This conductor joins the left and right halves of the middle phase inside a gas-filled switchgear tank.

It rests on two insulating posts 840 mm apart, each with a flat head 56 mm across and an M12 thread in its centre. At each post a copper riser, 32 mm outside, stands on the conductor, and one M12 bolt clamps the stack. The neighbouring phases run parallel, with centrelines 110 mm to either side. Straps of another phase cross 65 mm above the post heads. Keep 50 mm of gas to every other phase.

It carries 600 A continuously, and a fault peak of 32 kA that pushes it sideways with 1.9 kN/m. Quantity: 200 a year.

Sideways force decides how the bar lies. Over 840 mm, 1.9 kN/m gives 168 N m. A 40 × 8 mm bar laid flat meets it with its 40 mm width and sees 79 MPa; stood on edge it would see 393 MPa. Half-hard copper bears the first, not the second.

The section of 320 mm² carries 600 A at 1.9 A/mm². Flat, it leaves 70 mm to equally wide neighbours and 57 mm to the straps above.

The 40 mm width also covers the whole foot of the 32 mm riser. The ends are full rounds about the two 13 mm holes, so no corner in the outline concentrates the electric field. Sharp from the cut, the edges along the top and bottom faces would concentrate it too, so the outline's edges are rounded to 1 mm. That leaves a flat 38 mm wide, which still takes the riser's whole foot. I cut it by laser from ETP copper plate, round the edges, and then silver-plate only the joints.

The part in CadQuery (millimetres):

```python
"""Bus bar B."""

import cadquery as cq

PITCH = 272
LEFT_X = [-412 + k * PITCH for k in (-1, 0, 1)]  # phases A, B, C
RIGHT_X = [428 + k * PITCH for k in (-1, 0, 1)]  # phases C, B, A
BAR_W = 40
BUS_T = 8
EDGE_R = 1  # on the outline's edges, which would concentrate the electric field if sharp
BUS_MID_POSTS = ((8,), (), ())


def bus_posts(phase):
    return [LEFT_X[phase], RIGHT_X[2 - phase], *BUS_MID_POSTS[phase]]


holes = bus_posts(1)
t = BUS_T
d = 13

bar = (
    cq.Workplane("XY")
    .pushPoints([((max(holes) + min(holes)) / 2, 0)])
    .slot2D(max(holes) - min(holes) + BAR_W, BAR_W)
    .extrude(t)
    .faces("|Z")
    .edges()
    .fillet(EDGE_R)
    .faces(">Z")
    .workplane()
    .pushPoints([(x, 0) for x in holes])
    .hole(d)
)

result = bar
```
